This part travels across a cable reel on a self-reversing screw, lays a 7.5 mm cable and carries the wheel that measures it. Places are (back, up) in mm from the screw's axis. The screw's nut is 44 mm across; a 20 mm bush on a parallel guide rod sits at (-35,-60). The cable runs front to back at height -106. Below it, at (12,-166.75), a 120 mm wheel, 15 mm wide, turns on a 30 mm force sensor with three M3 threads on a 23 mm circle and a 12.4 mm collar; its M8 x 1 pickup sits 23.5 mm above. A foam roller turns on an M6 shoulder screw at (12,-87.75). Two upright 24 mm rollers stand at -65 back, from height -120 up, 16 mm to each side of the cable. The cable pulls up to 337 N and loads the wheel with about 127 N. 120 a year.

Screw, rod, foam roller and measuring wheel all have parallel axes, so one flat plate can hold them, and one milling setup keeps them true to each other. It is 16 mm aluminium and starts 8 mm beside the cable's plane, just clear of the 15 mm wheel.

A 42 mm wide leg reaches down to the wheel. Its 127 N act 16 mm off the plate's middle, 2 Nm in all. Even the 11.6 mm of full thickness left beside the sensor's pocket see only about 4 MPa. The sensor sinks into a 30.4 mm pocket from the far side and is screwed to the 6 mm wall that remains; its journal passes through a 14 mm hole.

The nut's bore has 6 mm of wall toward the back, with an M4 set screw against turning. At the front, a toe carries one upright roller in an M6 thread. The other stands across the cable, so the toe has two 4.5 mm holes for a separate block. As the plate stays on one side of the cable, the cable can be laid in without threading its end through.

The part in FreeCAD (millimetres):

```python
"""Carriage. Its origin is on the screw; y is up. Its toe carries the right eye roller, and its leg the counter wheel."""

import FreeCAD as App
import Part
from FreeCAD import Vector
from math import cos, radians, sin, tan

CLEARANCE = {1.6: 1.8, 2: 2.4, 2.5: 2.9, 3: 3.4, 4: 4.5, 5: 5.5, 6: 6.6}  # ISO 273, medium
TETHER_D = 7.5
CABLE_Z = 234
GUIDE_ROD = (20, 280)
WIND_AT = (55, 340)
WIND_NUT_D = 44
CARRIAGE_T = 16
CARRIAGE_LEG_W = 42
PINCH_R = 16
COUNTER_R = 57
COUNTER_Y = 67
NIP = 1.5
SENSOR_D = 30
SENSOR_PCD = 23
SENSOR_WALL = 6
ENCODER_R = 23.5
TETHER_BEND_R = COUNTER_R + TETHER_D / 2
COUNTER_AT, PINCH_AT = (COUNTER_Y, CABLE_Z - TETHER_BEND_R), (COUNTER_Y, CABLE_Z + TETHER_D / 2 + PINCH_R - NIP)
EYE_Y = -10
EYE_Z = 220
EYE_BLOCK_W = 24
EYE_BLOCK_H = 18
EYE_SCREW_STEP = 14
UP = Vector(0, 0, 1)
DOWN = Vector(0, 0, -1)


def polar(r, angle, centre=(0, 0)):
    return centre[0] + r * cos(radians(angle)), centre[1] + r * sin(radians(angle))


def ring(diameter, count, start=45, centre=(0, 0)):
    """Places evenly spaced on a pitch circle."""
    return [polar(diameter / 2, start + k * 360 / count, centre) for k in range(count)]


EYE_SCREWS = [(k * EYE_SCREW_STEP / 2, -EYE_BLOCK_H / 2) for k in (-1, 1)]


def outline(points):
    """A closed outline through (u, v); the third number rounds that corner."""
    arcs = []
    for before, (u, v, radius), after in zip([points[-1], *points], points, [*points[1:], points[0]]):
        corner = Vector(u, v, 0)
        a = (Vector(before[0], before[1], 0) - corner).normalize()
        b = (Vector(after[0], after[1], 0) - corner).normalize()
        half = a.getAngle(b) / 2
        middle = corner + (a + b).normalize() * (radius / sin(half) - radius)
        arcs.append((corner + a * (radius / tan(half)), middle, corner + b * (radius / tan(half))))
    edges = []
    for arc, following in zip(arcs, [*arcs[1:], arcs[0]]):
        edges.append(Part.Arc(*arc).toShape())
        edges.append(Part.LineSegment(arc[2], following[0]).toShape())
    return Part.Face(Part.Wire(edges))


def drilled(d, depth, at, direction=DOWN):
    return Part.makeCylinder(d / 2, depth, at, direction)


def countersunk(size, depth, at, direction):
    """For an ISO 10642 screw."""
    return [drilled(CLEARANCE[size], depth, at, direction),
            Part.makeCone(1.12 * size, size / 2, 0.62 * size, at, direction)]


rod, pinch, counter, (eye, toe) = ((y - WIND_AT[0], z - WIND_AT[1]) for y, z in (GUIDE_ROD, PINCH_AT, COUNTER_AT, (EYE_Y, EYE_Z)))
SENSOR_SCREWS = ring(SENSOR_PCD, 3, -90, counter)
r, tip, sole = WIND_NUT_D / 2 + 6, eye - EYE_BLOCK_W / 2, toe - EYE_BLOCK_H
front, back, foot = counter[0] - CARRIAGE_LEG_W / 2, counter[0] + CARRIAGE_LEG_W / 2, counter[1] - CARRIAGE_LEG_W / 2
leg = [(front, sole, 9), (front, foot, 18), (back, foot, 18), (back, toe, 25), (r, pinch[1], 25)]
p = outline([(r, r, 25), (3 - r, r, 25), (rod[0] - 18, rod[1], 30), (-24, toe, 9), (tip, toe, 2), (tip, sole, 2), *leg]).extrude(Vector(0, 0, CARRIAGE_T))

holes = []
for at, d, depth in (((0, 0), WIND_NUT_D, CARRIAGE_T), (rod, 20, CARRIAGE_T), (pinch, 6, CARRIAGE_T), (counter, SENSOR_D + 0.4, CARRIAGE_T - SENSOR_WALL),
                     (counter, 14, CARRIAGE_T), (polar(ENCODER_R, 90, counter), 8, CARRIAGE_T)):
    holes.append(drilled(d, depth, Vector(*at, CARRIAGE_T)))
holes.append(drilled(4, r, Vector(r, 0, CARRIAGE_T / 2), Vector(-1, 0, 0)))
for at in SENSOR_SCREWS:
    holes += countersunk(3, SENSOR_WALL, Vector(*at, 0), UP)
holes.append(drilled(6, toe - sole, Vector(eye, toe, CARRIAGE_T / 2), Vector(0, -1, 0)))
for x, y in EYE_SCREWS:
    holes.append(drilled(CLEARANCE[4], CARRIAGE_T, Vector(eye + x, toe + y, CARRIAGE_T)))

for hole in holes:
    p = p.cut(hole)

result = p.removeSplitter()
Part.show(result)
```
